Connects a robot's drive wheel to its gearmotor. Distances run outward from the gearhead's face.

- Shaft: 12 mm h7, with a 15 mm shoulder at 6 mm and its end at 33 mm. There is an M5 thread in the end.
- Key: 4 × 4 × 20 mm with round ends, its middle at 20 mm, standing 1.5 mm out of the shaft.
- Wheel: a 5 mm web with its inner face at 16 mm, a 26.1 mm centre hole, and four 5.5 mm holes on a 42 mm circle. Larger holes in the web begin 31 mm from the axis.
- Torque: 11 N m at peak, in both directions, with frequent stops.
- Load on the tyre: 61 N at rest and about 85 N when braking, centred at 34 mm.
- The wheel is changed at a depot with hand tools, and the hub may stay on the shaft.
- 600 a year.

Torque passes from key to hub to wheel, so I check the key first. 11 N m at 6 mm radius is 1,830 N. Over 16 mm of straight key and 1.5 mm of height that is 76 MPa, which 6061-T6 aluminium carries easily. The hub is turned from bar, and the 4 mm keyway is broached.

A flange 10 mm thick starts at the shaft's shoulder and puts the wheel's web at 16 mm. At 56 mm diameter it backs the web round the screws and stays inside the larger holes. Four M5 threads on the 42 mm circle let the wheel come off while the hub stays. A 26 mm spigot centres the wheel.

The hub is 28 mm long, so it ends at 34 mm, 1 mm past the shaft. A washer under the end screw then clamps the hub against the shoulder and does not bottom on the shaft.

The model, in CadQuery:

```python
"""Wheel hub. z = 0 is the flange's face on the shaft's shoulder, 6 mm out from the gearhead's face; z points outward."""

import cadquery as cq

WHEEL_SCREW_R = 21
SHAFT_D = 12
KEY = 4
HUB_FLANGE_D = 56
HUB_FLANGE_T = 10
HUB_D = 26
HUB_L = 28
HUB_KEYWAY = 7.8

LEAD = 0.5  # lead-in chamfer of turned pieces


def flanged_outline(flange_d, flange_t, d, length):
    """The outside of a hub with a flange on z = 0, from the flange to the small end."""
    return [
        (flange_d / 2 - LEAD, 0),
        (flange_d / 2, LEAD),
        (flange_d / 2, flange_t - LEAD),
        (flange_d / 2 - LEAD, flange_t),
        (d / 2, flange_t),
        (d / 2, length - LEAD),
        (d / 2 - LEAD, length),
    ]


result = (
    cq.Workplane("XZ")
    .polyline([
        (SHAFT_D / 2, LEAD),
        (SHAFT_D / 2 + LEAD, 0),
        *flanged_outline(HUB_FLANGE_D, HUB_FLANGE_T, HUB_D, HUB_L),
        (SHAFT_D / 2, HUB_L),
    ])
    .close()
    .revolve(360, (0, 0), (0, 1))
    .cut(cq.Workplane("XY").box(HUB_KEYWAY, KEY, HUB_L, centered=(False, True, False)))
    .cut(
        cq.Workplane("XY")
        .polarArray(WHEEL_SCREW_R, 45, 360, 4)
        .circle(2.5)  # M5
        .extrude(HUB_FLANGE_T)
    )
)
```
